This shaft carries a robot's arm and is driven by a gear wheel. Measure from the face that the arm is screwed against, z = 0.

- Arm: 82 mm pilot bore, 19 deep; six M8 on a 66 circle, first at 30°; an 8 mm dowel at (33,0).
- Lip seal for a 56 mm shaft: z = 21 to 29.
- Two 50 mm bore angular contact bearings with a spacer: z = 37 to 81.
- Wheel, 45 mm bore: z = 81 to 119, with a 14 × 9 × 32 key.
- Locknut M40 × 1.5, 11 high, behind it.

Torque is 133 Nm rated and 400 Nm peak. The arm pushes sideways with up to 3.4 kN, as far as 83 mm in front of the face. Oil stands on the wheel's side, hot-water jets strike the arm's side. 750 a year.

The diameters step down from the arm to the nut, so everything slides on from one end and the nut clamps wheel and bearings against one shoulder. I turn it from 42CrMo4. Seal land and bearing seat are induction hardened and ground, because a lip wears a groove in soft steel. Nickel plating protects the end that gets wet.

A 25 mm bore from the nut's end saves weight and stops 19.5 mm short of the arm's face, so oil can't get through. At the front bearing's middle, 45 mm behind the face, 3.4 kN × 128 mm, or 435 Nm, gives only 38 MPa. Peak torque gives about 25 MPa in the wheel seat before the keyway. Under the key 4.5 mm of wall remains.

The flange is 19 mm thick, enough for M8 threads 11.5 mm deep with their drilled ends still closed. Its rim has a groove for a 2 mm O-ring, which keeps water out of the arm joint.

CAD program (OpenSCAD, mm):

```openscad
// Output shaft. The face that the arm is screwed against lies at z = 8 here, so every z is 8 more than when measured from that face.

$fn = 180;
eps = 0.01;

PITCH = 1.25;     // M8
TAP_DRILL = 6.8;  // M8
RUN_ON = 3;       // drilled room: pitches under a thread
REAM_ON = 1.5;    // drilled room: mm under a reamed hole
TIGHT = 0.02;
SLIP = 0.04;
LEAD_IN = 0.5;
CORD_GROOVE = [1.5, 2.8];
MAIN_BEARING = [50, 80, 16];
MAIN_Z = 45;
MAIN_SPAN = 12;
MAIN_END = MAIN_Z + 2 * MAIN_BEARING[2] + MAIN_SPAN;
OUTPUT_SEAL = [56, 72, 8];
FLANGE_D = 82;
FLANGE_Z = 8;
FLANGE_BACK = 27;
FLANGE_CORD = 22;
SHAFT_HOLLOW = [25, 32];
ARM_RADIUS = 33;
ARM_THREAD = 11.5;
WHEEL_BORE = 45;
WHEEL_FACE = [103, 127];
NUT_THREAD = 40;
SHAFT_END = 138;
WHEEL_KEY = [14, 9, 32];  // DIN 6885: width, height, length
WHEEL_KEY_SUNK = 5.5;
WHEEL_KEY_Z = 108.5;

function xy(p) = [p[0], p[1]];
function toward(a, b, distance) = a + (b - a) * distance / norm(b - a);

// A turned profile of [r, z] or [r, z, chamfer], with its chamfers drawn out.
function broken(profile) =
    let (n = len(profile))
    [for (i = [0 : n - 1])
        let (here = xy(profile[i]),
             before = xy(profile[(i + n - 1) % n]),
             after = xy(profile[(i + 1) % n]))
        each len(profile[i]) == 2
            ? [here]
            : [for (p = [before, after]) toward(here, p, profile[i][2])]];

module groove(r0, r1, z0, z1) {
    rotate_extrude()
        translate([r0, z0])
            square([r1 + eps - r0, z1 - z0]);
}

// The groove in a spigot for an O-ring that seals in this bore.
module cord_groove(bore, z) {
    groove(bore / 2 - CORD_GROOVE[0], bore / 2, z - CORD_GROOVE[1] / 2, z + CORD_GROOVE[1] / 2);
}

// A tapped M8 hole along -z, with the drilled room under it.
module tapped(d, depth) {
    drilled = depth + RUN_ON * PITCH;
    rotate_extrude()
        polygon([
            [0, eps], [d / 2, eps], [d / 2, -depth],
            [TAP_DRILL / 2, -depth], [TAP_DRILL / 2, -drilled],
            [0, -drilled - 0.18 * TAP_DRILL]
        ]);
}

// A blind dowel hole along -z, with its lead-in and the drilled room under it.
module reamed(d, depth) {
    r = d / 2;
    drilled = r - 0.1;
    rotate_extrude()
        polygon([
            [0, eps], [r + LEAD_IN, eps], [r + LEAD_IN, 0], [r, -LEAD_IN], [r, -depth],
            [drilled, -depth], [drilled, -depth - REAM_ON],
            [0, -depth - REAM_ON - 0.36 * drilled]
        ]);
}

// Where a parallel key lies on its shaft: on +x, sunk by DIN 6885.
module key_seat(key, shaft_d, sunk, z) {
    translate([shaft_d / 2 - sunk, 0, z])
        rotate([0, 90, 0])
            hull()
                for (side = [-1, 1])
                    translate([side * (key[2] - key[0]) / 2, 0, 0])
                        cylinder(d = key[0], h = key[1]);
}

OUTPUT_SHAFT = [
    [0, FLANGE_Z],
    [(FLANGE_D - SLIP) / 2, FLANGE_Z, 1],
    [(FLANGE_D - SLIP) / 2, FLANGE_BACK, 0.5],
    [OUTPUT_SEAL[0] / 2, FLANGE_BACK],
    [OUTPUT_SEAL[0] / 2, MAIN_Z, 1],
    [(MAIN_BEARING[0] + TIGHT / 2) / 2, MAIN_Z],
    [(MAIN_BEARING[0] + TIGHT / 2) / 2, MAIN_END - 1, LEAD_IN],
    [(WHEEL_BORE + 2 * TIGHT) / 2, MAIN_END - 1],
    [(WHEEL_BORE + 2 * TIGHT) / 2, WHEEL_FACE[1] - 1, LEAD_IN],
    [NUT_THREAD / 2, WHEEL_FACE[1] - 1],
    [NUT_THREAD / 2, SHAFT_END, 1],
    [SHAFT_HOLLOW[0] / 2, SHAFT_END],
    [SHAFT_HOLLOW[0] / 2, SHAFT_HOLLOW[1]],
    [0, SHAFT_HOLLOW[1] - 0.18 * SHAFT_HOLLOW[0]]
];

difference() {
    rotate_extrude()
        polygon(broken(OUTPUT_SHAFT));

    // nut relief
    groove(NUT_THREAD / 2 - 1.2, NUT_THREAD / 2, WHEEL_FACE[1] - 1, WHEEL_FACE[1] + 2);
    cord_groove(FLANGE_D, FLANGE_CORD);

    // arm screws
    for (angle = [30 : 60 : 330])
        rotate([0, 0, angle])
            translate([ARM_RADIUS, 0, FLANGE_Z])
                rotate([180, 0, 0])
                    tapped(8, ARM_THREAD);

    // arm dowel
    translate([ARM_RADIUS, 0, FLANGE_Z])
        rotate([180, 0, 0])
            reamed(8, 10);

    key_seat(WHEEL_KEY, WHEEL_BORE, WHEEL_KEY_SUNK, WHEEL_KEY_Z);
}
```
